- Needed: 4,000 a year of the part that holds the touch display on the sloping front of a laboratory balance.
- Datum: on the slope's middle line, 1.4 mm up from its lower edge; u across, v up the slope, h square to it, in mm. The slope rises at 23°.
- Fascia: a plate 2 thick, about 159 wide in front and 163 at the rear, v 1.3 to 85.3 on its underside. It is bonded in and carries the display.
- Display module under the fascia: 104 x 70 x 3.5, centred at v 43. Its socket, 20 x 5, hangs 6 lower at u 25, v 58.
- Housing: a curb of about 38 x 23 round that socket's window, 1.8 high. Four 2.2 mm tapping screws come from below at u ±68, v 16 and 70, and reach h 5.5.
- Behind, the housing rises in an upright step from v 84.4.
- Light finger touches; drips and 70% ethanol.

The height follows from the stack: a 2 mm floor, 0.5 mm of air, the 3.5 mm module and the 2 mm fascia make 8 mm. I mould it as a tray in PC-ABS, since 4,000 a year carry a tool and the screws can cut their own threads.

The fascia drops into a recess behind a 1.2 mm rim, with 0.2 mm of play, and lies on a ledge at h 6. The four screw bosses end at the same height and prop it too. They take 5.5 mm of screw from below, so no screw shows on the front.

The rear wall leans 24° from the square to the slope. In the balance it therefore stands almost upright and follows the housing's step at a gap of 0.4 to 0.7 mm; a square wall would open a wedge there. The other walls have 1° of draft.

A 40 x 27 mm opening in the floor fits over the housing's curb and lets the display's socket through. The curb's top stays below the floor's upper face, so it can't touch the module.

The part in FreeCAD (millimetres):

```python
"""Bezel."""

import math

import FreeCAD as App
import Part
from FreeCAD import Vector

SIDES = (-1, 1)
short_draft = 3
mould_draft = 1
slope = 23
bezel_l, bezel_h, bezel_front, bezel_rear, bezel_r, bezel_wall = 84, 8, 81, 83, 8, 2
fascia_t, fascia_inset = 2, 1.2
bezel_spots = [(s * 68, v) for s in SIDES for v in (16, 70)]
cable_window_at = (25, 58)
curb = (40, 23)


def outline(corners, z):
    """A wire at level z through corners (u, v, radius)."""
    points = [Vector(u, v, z) for u, v, r in corners]
    arcs = []
    for i, (u, v, r) in enumerate(corners):
        p = points[i]
        a = (points[i - 1] - p).normalize()
        b = (points[(i + 1) % len(points)] - p).normalize()
        half = a.getAngle(b) / 2
        inward = (a + b).normalize()
        reach = r / math.tan(half)
        arcs.append((p + a * reach, p + inward * (r / math.sin(half) - r), p + b * reach))
    edges = []
    for i, arc in enumerate(arcs):
        edges.append(Part.LineSegment(arcs[i - 1][2], arc[0]).toShape())
        edges.append(Part.Arc(*arc).toShape())
    return Part.Wire(edges)


def mirrored(right):
    """The corners of an outline whose right half is given."""
    return right + [(-u, *rest) for u, *rest in reversed(right)]


def centred(size, at, r, z):
    u, v = size[0] / 2, size[1] / 2
    return outline([(at[0] + a * u, at[1] + b * v, r) for a, b in ((-1, -1), (1, -1), (1, 1), (-1, 1))], z)


def bezel_plan(height, inset=0):
    """Its rear wall stands upright in the balance; the others have draft."""
    i = inset - height * math.tan(math.radians(mould_draft))
    back = bezel_l + height * math.tan(math.radians(slope + 1)) - inset
    return outline(mirrored([(bezel_front - i, i, bezel_r - inset), (bezel_rear - i, back, 3.5 - inset)]), height)


def loft(lower, upper):
    return Part.makeLoft([lower, upper], True, True)


seat = bezel_h - fascia_t
bezel = loft(bezel_plan(0), bezel_plan(bezel_h))
bezel = bezel.cut(loft(bezel_plan(bezel_wall, bezel_wall + 0.5), bezel_plan(seat, bezel_wall + 0.5)))
bezel = bezel.cut(loft(bezel_plan(seat, fascia_inset), bezel_plan(bezel_h, fascia_inset)))

post_h = seat - bezel_wall
post_top = 5.5 / 2 - post_h * math.tan(math.radians(mould_draft))
bezel = bezel.fuse([Part.makeCone(5.5 / 2, post_top, post_h, Vector(u, v, bezel_wall)) for u, v in bezel_spots])
bezel = bezel.cut([Part.makeCylinder(1.8 / 2, seat, Vector(u, v, 0)) for u, v in bezel_spots])

# the cable window narrows towards the outside
narrowing = bezel_wall * math.tan(math.radians(short_draft))
window = (curb[0], curb[1] + 4)
window_outside = (window[0] - 2 * narrowing, window[1] - 2 * narrowing)
bezel = bezel.cut(loft(
    centred(window_outside, cable_window_at, 3 - narrowing, 0),
    centred(window, cable_window_at, 3, bezel_wall),
))

result = bezel
Part.show(result)
```
